Upright plate of a router head: it travels along the gantry and guides the vertical slide. Datum: foot's middle on the back face; x across, y up, z forward.

- Back: four guide blocks at x ±65.5, y 29 and 221, each M6 on 35 x 35, screwed from the front with the rails fitted. Shelf: M8 at x ±28 and ±88, 6 mm dowels at x ±12, all y 288.5. Ribs: M8 at x ±88, y 356 and 441.
- Front: rails 23 wide, x ±65, seat z 45, ten M6 at 60 pitch about y 300. An 80 mm nut housing runs between them, back to z 23.
- Tail block, seat z 20: M6 at x ±27, y 74 and 106; dowels y 90.
- M12x1 switches: x -30, y 170 and 540.
- Top, y 600: M8 at x ±58 and ±86, z 18; dowels x ±28, z 10.
- Covers 196 apart.
- Cutting force 600 N, 365 below the slide's lower blocks.

The head has to accelerate, so the plate is 6061 aluminium. At 196 x 600 x 48 mm it weighs about 11 kg, a third of steel.

It is milled from 50 mm plate, the back first. Rail lands, trough, front holes and outline then follow in one set-up, which keeps the rails parallel to each other and to the back.

A trough 83 mm wide, with its floor at 20 mm, lets the nut housing pass with 1.5 mm at each side and 3 mm behind. The material left beside it carries the rails on lands at 45 mm. Outside each land a 3 mm shoulder sets the rail straight.

The 600 N cut gives 600 x 0.365 = 219 N m, and about 5 MPa in the full section between holes.

The guide blocks' screws straddle each rail. Their heads sink in 11 mm counterbores just beside it, so they can be tightened with the rails in place. Those counterbores leave 13 mm under the heads.

The part in CadQuery (millimetres):

```python
"""Tower."""

import cadquery as cq

BOTH = (1, -1)


def row(first, pitch, count):
    return [first + k * pitch for k in range(count)]


def centred(pitch, count):
    return row(-pitch * (count - 1) / 2, pitch, count)


def corners(x, y, about=(0, 0)):
    return [(about[0] + a * x, about[1] + b * y) for a in BOTH for b in BOTH]


PITCH = {3: 0.5, 4: 0.7, 5: 0.8, 6: 1, 8: 1.25, 12: 1.75, 16: 2, 20: 2.5}
CLEAR = {3: 3.4, 4: 4.5, 5: 5.5, 6: 6.6, 8: 9, 12: 13.5, 16: 17.5}
COUNTERBORE = {5: 9, 6: 11, 8: 15, 16: 26}
PRESS = 0.02
Z_RANGE = [-105, 195]
OVERRUN, Z_RUN_OUT = 5, 10  # beyond each end of an axis a switch trips, and further on a buffer waits
Z_STOPS = [Z_RANGE[0] - Z_RUN_OUT, Z_RANGE[1] + Z_RUN_OUT]
RAIL_W = 23
RAIL_PITCH = 60
BLOCK_HOLES, BLOCK_GRIP = corners(17.5, 17.5), 13
X_RAIL_SPAN = 192
Z_RAIL_HOLES = centred(RAIL_PITCH, 10)
Z_RAIL_X = 65
RACK = 24
RACK_OUT = 38
SENSOR_D = 12
BEAM_H = 250
BEAM_Z = 900
BEAM_TOP = BEAM_Z + BEAM_H
X_RACK_Z = BEAM_TOP - RACK / 2
TOWER_W, TOWER_H, TOWER_T, TOWER_Z = 196, 600, 48, BEAM_Z
TOWER_LAND, TROUGH_W, TROUGH_FLOOR, SCREW_OUT = 45, 83, 20, 50
X_BLOCK_X, X_BLOCK_Y = Z_RAIL_X + 0.5, [BEAM_H / 2 + s * X_RAIL_SPAN / 2 for s in BOTH]  # each block's screws straddle a Z rail
Z_RAIL_Y = TOWER_H / 2
SHELF_Z = X_RACK_Z + RACK_OUT
SHELF_T = 25
SHELF_Y = SHELF_Z + SHELF_T / 2 - TOWER_Z
RIB_X = 88
RIB_BACK_HOLES = (55, 140)
SHELF_SCREW_X, SHELF_DOWEL_X, SHELF_GRIP = (-RIB_X, -28, 28, RIB_X), (-12, 12), 11
HEAD_SCREWS, HEAD_DOWELS = [(x, 32) for x in (-86, -58, 58, 86)], [(28, 40), (-28, 40)]
NUT_L = 85
NUT_FLANGE = 10
TAIL_H = 50
TAIL_SCREW_X = 27
TAIL_HOLES, TAIL_DOWELS = corners(TAIL_SCREW_X, 16, (0, TAIL_H / 2)), [(s * TAIL_SCREW_X, TAIL_H / 2) for s in BOTH]
Z_BUFFER_L = 40
NUT_Y = TOWER_H - Z_BUFFER_L - Z_STOPS[1] - NUT_L + NUT_FLANGE
TAIL_Y = NUT_Y - NUT_FLANGE + Z_STOPS[0] - Z_BUFFER_L - TAIL_H
NUT_HOUSING_H = 60
Z_SENSORS = [(-30, NUT_Y + NUT_HOUSING_H + Z_RANGE[1] + OVERRUN), (-30, NUT_Y + Z_RANGE[0] - OVERRUN)]  # on the tower; the nut housing trips them


def counterbored(m, depth, grip):
    """Sizes for cboreHole."""
    return CLEAR[m], COUNTERBORE[m], depth - grip, depth


def tapped(m, depth):
    """A blind thread, as sizes for cboreHole; the tap drill runs three pitches deeper."""
    return round(m - PITCH[m] + 0.01, 1), m, depth, depth + 3 * PITCH[m]


def shelf_screw_points():
    return [(x, SHELF_Y) for x in SHELF_SCREW_X] + [(s * RIB_X, SHELF_Y + SHELF_T / 2 + h) for s in BOTH for h in RIB_BACK_HOLES]


def x_block_points():
    return [(s * X_BLOCK_X + a, y + b) for y in X_BLOCK_Y for s in BOTH for a, b in BLOCK_HOLES]


shoulder = Z_RAIL_X + RAIL_W / 2
front = cq.Workplane("XY", origin=(0, 0, TOWER_T))
land = cq.Workplane("XY", origin=(0, 0, TOWER_LAND))
floor = cq.Workplane("XY", origin=(0, 0, TROUGH_FLOOR))
head = cq.Workplane("ZX", origin=(0, TOWER_H, 0))  # local x is the part's z, local y its x

tower = (
    cq.Workplane("XY")
    .box(TOWER_W, TOWER_H, TOWER_T, centered=(True, False, False))
    .cut(land.box(2 * shoulder, TOWER_H, TOWER_T - TOWER_LAND, centered=(True, False, False)))
    .cut(floor.box(TROUGH_W, TOWER_H, TOWER_T - TROUGH_FLOOR, centered=(True, False, False)))
)

tower = (
    tower.copyWorkplane(front)
    .pushPoints(x_block_points())
    .cboreHole(*counterbored(6, TOWER_T, BLOCK_GRIP))
    .copyWorkplane(front)
    .pushPoints(shelf_screw_points())
    .cboreHole(*counterbored(8, TOWER_T, SHELF_GRIP))
)

tower = (
    tower.copyWorkplane(land)
    .pushPoints([(s * Z_RAIL_X, Z_RAIL_Y + y) for s in BOTH for y in Z_RAIL_HOLES])
    .cboreHole(*tapped(6, 14))
)

tower = (
    tower.copyWorkplane(floor)
    .pushPoints([(x, TAIL_Y + y) for x, y in TAIL_HOLES])
    .cboreHole(*tapped(6, 13))
    .copyWorkplane(floor)
    .pushPoints([(x, TAIL_Y + y) for x, y in TAIL_DOWELS] + [(x, SHELF_Y) for x in SHELF_DOWEL_X])
    .hole(6 - PRESS, TROUGH_FLOOR)
    .copyWorkplane(floor)
    .pushPoints(Z_SENSORS)
    .hole(SENSOR_D, TROUGH_FLOOR)
)

tower = (
    tower.copyWorkplane(head)
    .pushPoints([(SCREW_OUT - y, x) for x, y in HEAD_SCREWS])
    .cboreHole(*tapped(8, 17))
    .copyWorkplane(head)
    .pushPoints([(SCREW_OUT - y, x) for x, y in HEAD_DOWELS])
    .hole(6 - PRESS, 12)
)

result = tower
```
